A 38 mm carbon fibre pole slides 385 mm lengthwise through an aluminium saddle, and is clamped there once set. We need a lining between them, so that metal never bears on the carbon.

The saddle's bore is 42 mm across and 76 mm long. It is split level through its axis, and the halves stand 2 mm apart. Under the pole runs a key 12 mm wide, in a 12.3 mm groove at the bottom of the bore, and the lining must leave it free.

The empty arm puts 73 N m of bending through the saddle. With a load in the claw it can reach 190 N m, where the tilt brake slips. Rain and grit get in. Plan on four pieces a saddle, one to each quarter of the bore: 400 a year.

One shape serves all four quarters. It stops 1 mm short of the split plane and 6.3 mm from the upright middle plane. That leaves 12.6 mm for the key below, and the same gap above, where nothing needs it.

PA12 is softer than the carbon and slides on it dry. A thin quarter shell is awkward to hold for machining, and 400 a year don't carry a mould, so it is printed in nylon powder. Two pieces are glued into the saddle and two into its cap, or the pole would drag them out.

The outside is 41.96 mm and the bore is printed at 37.5, a wall of 2.2 mm. Boring in the saddle opens it to 38.1 and leaves 1.9 mm. Over the 68 mm of straight bore that it then has, 73 N m gives a peak of about 5 MPa at the ends of the bearing length. There the bore opens to 39.5 mm over the last 4 mm, so that no edge digs into the tube. At 190 N m the peak is about 13 MPa, under a third of what printed PA12 bears.

Printed straight to 38.1 mm, the lining has 0.07 mm a side to spare between the saddle and the pole. Powder printing holds a wall only to about 0.2 mm, so the pole can jam. That is why the bore is printed 0.6 mm under size: a wall that comes out 0.2 mm thin still leaves 0.08 mm a side to cut. Each taper runs on at the same slope to meet the printed bore, 5.7 mm from the end, so that boring leaves no step there. Once the pieces are glued in, the saddle and cap are clamped on 2 mm shims and the lining is bored to 38.1 mm.

The part in build123d (millimetres):

```python
"""Saddle liner. A quarter of the bore. It spreads the empty arm's moment over the carbon at 5 MPa, and its ends are eased so that no edge bears."""

import math
from build123d import *

RUN = 0.04  # off the outside, so that it goes into the saddle's bore
TONGUE_R = 38
SADDLE_L = 2 * TONGUE_R
SLIT = 2
LINER_D = 42
SLIDE_KEY = (12, 5)
KEY_PLAY = 0.3
TUBE_D = 38
PRINTED_D = 37.5  # the bore as printed; it is bored to 38.1 once glued into the saddle
ADD, CUT = Mode.ADD, Mode.SUBTRACT
TOP = Plane.XY
END = Plane.YZ
MIDDLE = ((0, 0),)


def rod(d, z0, z1, at=MIDDLE, plane=TOP, mode=ADD):
    with Locations(*[plane.location * Pos(x, y, (z0 + z1) / 2) for x, y in at]):
        Cylinder(d / 2, abs(z1 - z0), mode=mode)


def cone(d0, z0, d1, z1, at=MIDDLE, plane=TOP, mode=ADD):
    with Locations(*[plane.location * Pos(x, y, (z0 + z1) / 2) for x, y in at]):
        Cone(*((d0 / 2, d1 / 2) if z0 < z1 else (d1 / 2, d0 / 2)), abs(z1 - z0), mode=mode)


def block(x0, x1, y0, y1, z0, z1, mode=ADD):
    with Locations(((x0 + x1) / 2, (y0 + y1) / 2, (z0 + z1) / 2)):
        Box(abs(x1 - x0), abs(y1 - y0), abs(z1 - z0), mode=mode)


def hole(d, mouth, floor, at=MIDDLE, plane=TOP, lead=0):
    """A hole from its mouth to its floor, with a lead-in or countersink of that depth."""
    rod(d, mouth, floor, at, plane, CUT)
    if lead:
        cone(d + 2 * lead, mouth, d, mouth + math.copysign(lead, floor - mouth), at, plane, CUT)


with BuildPart() as liner:
    rod(LINER_D - RUN, -SADDLE_L / 2, SADDLE_L / 2, plane=END)
    for s in (1, -1):
        hole(PRINTED_D, s * SADDLE_L / 2, 0, plane=END)
        cone(TUBE_D + 1.5, s * SADDLE_L / 2, PRINTED_D, s * (SADDLE_L / 2 - 5.7), plane=END, mode=CUT)  # boring leaves 4 mm of it
    block(-SADDLE_L, SADDLE_L, SLIDE_KEY[0] / 2 + KEY_PLAY, LINER_D, SLIT / 2, LINER_D, Mode.INTERSECT)

result = liner.part
```
